Fixed half of an ultra-high-vacuum rotary feedthrough, 60 a year. Heights are from its lower face.
- Lower face: tapped CF100, 16 M8 on 130.3 mm.
- A rotor sleeve turns inside, with steps of 105, 110 and 115 mm starting at 2.1, 10.3 and 18.5 mm. Each step needs a bought lip seal, 2.25 mm in radial section and 4.2 mm high, put in from above.
- The two spaces between seals are pumped through welded tubes, 15 x 12 mm, 8 mm up and 22.5° apart. The joints lie at 94 mm radius.
- Bearing outer race: 176 x 8 mm, underside at 25 mm, 2,300 N downwards.
- A clamp ring with a 190 mm bore holds the race by 12 M3 screws on 183 mm.
- The rotor's own clamp sweeps 138 to 164 mm diameter, down to 21.5 mm.
- Rods must be able to push the rotor out.
- Bake: 150 °C. The lathe can't undercut inside a wall; no torch fits the tubes.

The body is turned from 304L, which welds well and suits the vacuum. Seal grooves and bearing seat are cut in one chucking, so they share an axis. The seat is ground to 176.02 mm after welding, with the body trued to the seal grooves to keep that axis.

Each groove is 4.5 mm high, with a 0.35 mm barb above it that holds the seal. Between the seals run channels 2 mm high and 120 mm across, reached by drillings of 7 and 5 mm. The tubes lie midway between chamber bolts, to keep the drillings off the threads. The thinnest wall between air and vacuum, from thread to lower channel, is 65.15 - 4 - 60 = 1.15 mm.

Each tube meets a neck of its own section, standing in a 27 mm moat, so a butt weld can be made from outside. The knife edge is turned, so that no tool marks cross it, and its flank ends in a flat relief 1 mm wide.

A trough with its floor at 21 mm clears the rotor's clamp by 0.5 mm. Four 5.5 mm holes at 80 mm radius let the rods in, outside the chamber's flange.

The model, in FreeCAD:

```python
"""Body."""

import math
import FreeCAD as App
import Part
from FreeCAD import Vector

PITCH = {2: 0.4, 2.5: 0.45, 3: 0.5, 4: 0.7, 6: 1, 8: 1.25}
CORE = {2: 1.6, 2.5: 2.05, 3: 2.5, 4: 3.3, 6: 5, 8: 6.8}
EDGE = 0.5
SLIP = 0.05
CF100_WALL, CF100_KNIFE, CF100_CIRCLE, CF100_BOLTS, CF100_TAP = 120.6, 115.3, 130.3, 16, 12
KNIFE_TIP, KNIFE_FLOOR, KNIFE_BACK, KNIFE_ANGLE = 0.65, 1.2, 0.2, 20
KNIFE_RELIEF = 1  # the CF100 flanks end in a flat relief of the standard's depth, outside the 0.96 that bites the gasket
LEAK_W, LEAK_DEEP, LEAK_REACH = 2, 0.5, 82  # grooves that lead test helium to a gasket
PORT_Z = 8
RACE_Z = 25
SLEEVE_DS = (105, 110, 115)
SEAL_W = 2.25
SEAL_GAP = 0.25
GLAND_Z, GROOVE_H, BARB, BARB_H, BARB_LEAD, LAND_H = 3, 4.5, 0.35, 0.8, 0.6, 0.9
CHANNEL_D, CHANNEL_W, DUCT_DS = 120, 2, (7, 5)
STAGE = GROOVE_H + BARB_H + CHANNEL_W + LAND_H
SEAL_ZS = [GLAND_Z + k * STAGE for k in range(3)]
*CHANNEL_ZS, DECK_Z = [z + GROOVE_H + BARB_H for z in SEAL_ZS]
RACE_D = 176
RACE_W = 8
RACE_SEAT = 2
CLAMP_BORE = 138
NIP = 0.15
RACE_TOP, RACE_HOUSING = RACE_Z + RACE_W, RACE_D + 0.02  # middle of H7
LEDGE_D = RACE_D - 2 * RACE_SEAT
TROUGH_D = CLAMP_BORE - 2
TROUGH_Z = 21
BODY_D, BODY_H = 190, RACE_TOP - NIP
PORT_ANGLES = (-93, -115.5)  # high-vacuum stage, roughing stage
TUBE_D = 15
TUBE_BORE = 12
WELD_R, NECK_L, MOAT_D, WELL_L = 94, 4, 27, 14  # a weld neck of the tube's section stands in a moat in the body
RING_TAP = 8.5
BODY_BOLTS = (CF100_CIRCLE / 2, CF100_BOLTS, sum(PORT_ANGLES) / 2)
PUSH_HOLES, PUSH_D = (80, 4, 45), 5.5  # on the air side: hold the body on the mill, and push the rotor out for service
BODY_LEAKS = (CF100_KNIFE / 2, LEAK_REACH, PORT_ANGLES[0] + 90)
RING_SCREWS = (91.5, 12, 15)
UP = Vector(0, 0, 1)
DOWN = Vector(0, 0, -1)


def polar(radius, angle, z=0):
    return App.Rotation(UP, angle).multVec(Vector(radius, 0, z))


def bolt_circle(radius, count, start, z=0):
    return [polar(radius, start + k * 360 / count, z) for k in range(count)]


def knife_edge(bore, wall, knife, relief=KNIFE_RELIEF):
    """Radius and depth of a CF recess, from the bore to the front face."""
    slope = math.tan(math.radians(KNIFE_ANGLE))
    foot = KNIFE_TIP + (wall - knife) / 2 * slope
    step = [(wall / 2 - relief, foot - relief * slope), (wall / 2 - relief, foot)] if relief else []
    return [(bore / 2, KNIFE_FLOOR), (knife / 2 - KNIFE_BACK, KNIFE_FLOOR), (knife / 2, KNIFE_TIP), *step, (wall / 2, foot), (wall / 2, 0)]


def leak_grooves(inner, outer, angle):
    h = LEAK_W / 2
    a, b = inner + h, outer - h
    edges = [
        Part.LineSegment(Vector(a, -h, 0), Vector(b, -h, 0)).toShape(),
        Part.Arc(Vector(b, -h, 0), Vector(outer, 0, 0), Vector(b, h, 0)).toShape(),
        Part.LineSegment(Vector(b, h, 0), Vector(a, h, 0)).toShape(),
        Part.Arc(Vector(a, h, 0), Vector(inner, 0, 0), Vector(a, -h, 0)).toShape(),
    ]
    groove = Part.Face(Part.Wire(edges)).extrude(Vector(0, 0, LEAK_DEEP))
    return [groove.rotated(Vector(0, 0, 0), UP, angle + turn) for turn in (0, 180)]


def turned(*points):
    """A section of (radius, z) points, revolved."""
    corners = [Vector(x, 0, z) for x, z in points]
    section = Part.Face(Part.makePolygon(corners + corners[:1]))
    return section.revolve(Vector(0, 0, 0), UP, 360)


def tapped(d, depth, mouth, way):
    """A blind thread; its core hole goes three pitches deeper."""
    thread = Part.makeCylinder(d / 2, depth, mouth, way)
    core = Part.makeCylinder(CORE[d] / 2, depth + 3 * PITCH[d], mouth, way)
    return thread.fuse(core)


def duct(stage):
    """Mouth and end of the drilling from a port to its channel."""
    angle = PORT_ANGLES[stage]
    return polar(WELD_R, angle, PORT_Z), polar(CHANNEL_D / 2 - 0.5, angle, CHANNEL_ZS[stage] - 0.5)


def gland():
    """Radius and height of the body's stepped bore before its grooves are cut: a land under each seal, and a barb over it."""
    points = []
    for d, z in zip(SLEEVE_DS, SEAL_ZS):
        land, wall, top = d / 2 + SEAL_GAP, d / 2 + SEAL_W, z + GROOVE_H + BARB_H
        points += [(land, z - LAND_H - CHANNEL_W), (land, z), (wall - BARB, z), (wall - BARB, top - BARB_LEAD), (wall, top)]
    return points[:0:-1]


def gland_grooves():
    """Diameter, floor and width of the seals' grooves and the pumped channels."""
    return [(d + 2 * SEAL_W, z, GROOVE_H) for d, z in zip(SLEEVE_DS, SEAL_ZS)] + [(CHANNEL_D, z, CHANNEL_W) for z in CHANNEL_ZS]


r = BODY_D / 2 - SLIP
body = turned(*knife_edge(SLEEVE_DS[0] + 2 * SEAL_GAP, CF100_WALL, CF100_KNIFE), (r - EDGE, 0), (r, EDGE), (r, BODY_H - EDGE), (r - EDGE, BODY_H),
              (RACE_HOUSING / 2, BODY_H), (RACE_HOUSING / 2, RACE_Z), (LEDGE_D / 2, RACE_Z), (LEDGE_D / 2, TROUGH_Z),
              (TROUGH_D / 2, TROUGH_Z), (TROUGH_D / 2, DECK_Z), *gland())
for d, z, width in gland_grooves():
    body = body.cut(Part.makeCylinder(d / 2, width, Vector(0, 0, z)))
for stage, d in enumerate(DUCT_DS):  # each port's weld neck, and the drilling to its channel
    mouth, end = duct(stage)
    well = turned((0, -WELL_L), (TUBE_BORE / 2, -WELL_L), (TUBE_BORE / 2, 0), (TUBE_D / 2, 0), (TUBE_D / 2, -NECK_L),
                  (MOAT_D / 2, -NECK_L), (MOAT_D / 2, NECK_L), (0, NECK_L))
    well.Placement = App.Placement(mouth, App.Rotation(UP, Vector(mouth.x, mouth.y, 0)))
    body = body.cut(well)
    body = body.cut(Part.makeCylinder(d / 2, (mouth - end).Length, end, mouth - end))
    body = body.cut(Part.makeCone(d / 2, 0, 0.3 * d, end, end - mouth))
body = body.cut(leak_grooves(*BODY_LEAKS))
body = body.cut([tapped(8, CF100_TAP, p, UP) for p in bolt_circle(*BODY_BOLTS)])
body = body.cut([tapped(3, RING_TAP, p, DOWN) for p in bolt_circle(*RING_SCREWS, BODY_H)])
body = body.cut([Part.makeCylinder(PUSH_D / 2, BODY_H, p) for p in bolt_circle(*PUSH_HOLES)])

result = body.removeSplitter()
Part.show(result)
```
